We need the seat that carries one corner of a palletizing robot's cast base on its welded steel stand. One design must serve all four corners by quarter turns.

Measured from the robot's vertical axis, three M24 bolts come down at (238, 305), (305, 238) and (330, 330) mm. They reach 38 mm below the joint face. The base stands on round bosses there, 82, 82 and 50 mm across. At two opposite corners a locating sleeve, 35 mm outside, surrounds the bolt at (238, 305) and enters the seat by 12 mm.

Below lies the stand's 25 mm top plate, 960 mm square, with a 400 mm hole in the middle and a 40 mm hole under each bolt. In an emergency stop a corner may be pulled up with 40 kN. The stand is too bulky to machine once welded. Indoors, dusty. 1,200 a year.

The bolts need a flat face and deep threads, and both must be finished before the stand is welded. I therefore make the seat a separate block of S235, which welds readily to the top plate. It is cut from plate, then faced, bored and tapped in one clamping. Welding would pull the four finished seats out of level and out of place. They are therefore welded while bolted to a stiff, flat jig with the base's bolt pattern and its two sleeves, and stay on it until cold. Freed from the jig, the stand still springs a little, and two round sleeves 774 mm apart, with 0.04 mm of play in their seats, may not go in together. One of them must therefore be ground back by 0.5 mm, but for two lands 2 mm wide that lie across the line between the two. Its seat may then stray by 0.3 mm along that line. Any gap left under the base is shimmed before its bolts are tightened.

Centred at (280, 280), the bosses reach 83 mm to one side and 75 to the other. A 200 mm square carries them with at least 17 mm to spare and stays clear of the central hole. Its corners are rounded by 15.

S235 is soft for M24 threads, so the block is 48 mm thick, twice the thread diameter, and takes the bolts' whole 38 mm, or 26 below the sleeve seat. The threads run through, as the plate is open below them. Pulled by 40 kN, each bolt sees about 13 kN.

Every pad has the 35 mm sleeve seat, 12 deep, though only two use it. That keeps one part for four corners. It is painted after welding, with the top face, sleeve seat and threads masked: paint would settle under the bolts' pull and close the sleeve's fit.

The part in CadQuery (millimetres):

```python
"""Pedestal pad. The origin is the middle of its top face, at (280, 280) from the robot's axis; z points up."""

import cadquery as cq

LEAD = 0.8
PAD_W, PAD_T, PAD_AT = 200, 48, 280
BOLTS = [(238, 305), (305, 238), (330, 330)]  # M24, at each corner of the base, from the robot's axis
GUIDE_D, GUIDE_DEPTH = 35, 12

bolt_points = [(x - PAD_AT, y - PAD_AT) for x, y in BOLTS]

pad = (
    cq.Workplane("XY", origin=(0, 0, -PAD_T))
    .box(PAD_W, PAD_W, PAD_T, centered=(True, True, False))
    .edges("|Z")
    .fillet(15)
)

# guide sleeve seat
pad = (
    pad.faces(">Z")
    .workplane(origin=(0, 0, 0))
    .pushPoints(bolt_points[:1])
    .hole(GUIDE_D, GUIDE_DEPTH)
    .faces(">Z")
    .edges(cq.selectors.RadiusNthSelector(-1))
    .chamfer(LEAD)
)

# bolt threads
result = (
    pad.faces(">Z")
    .workplane(origin=(0, 0, 0))
    .pushPoints(bolt_points)
    .hole(24)
)
```
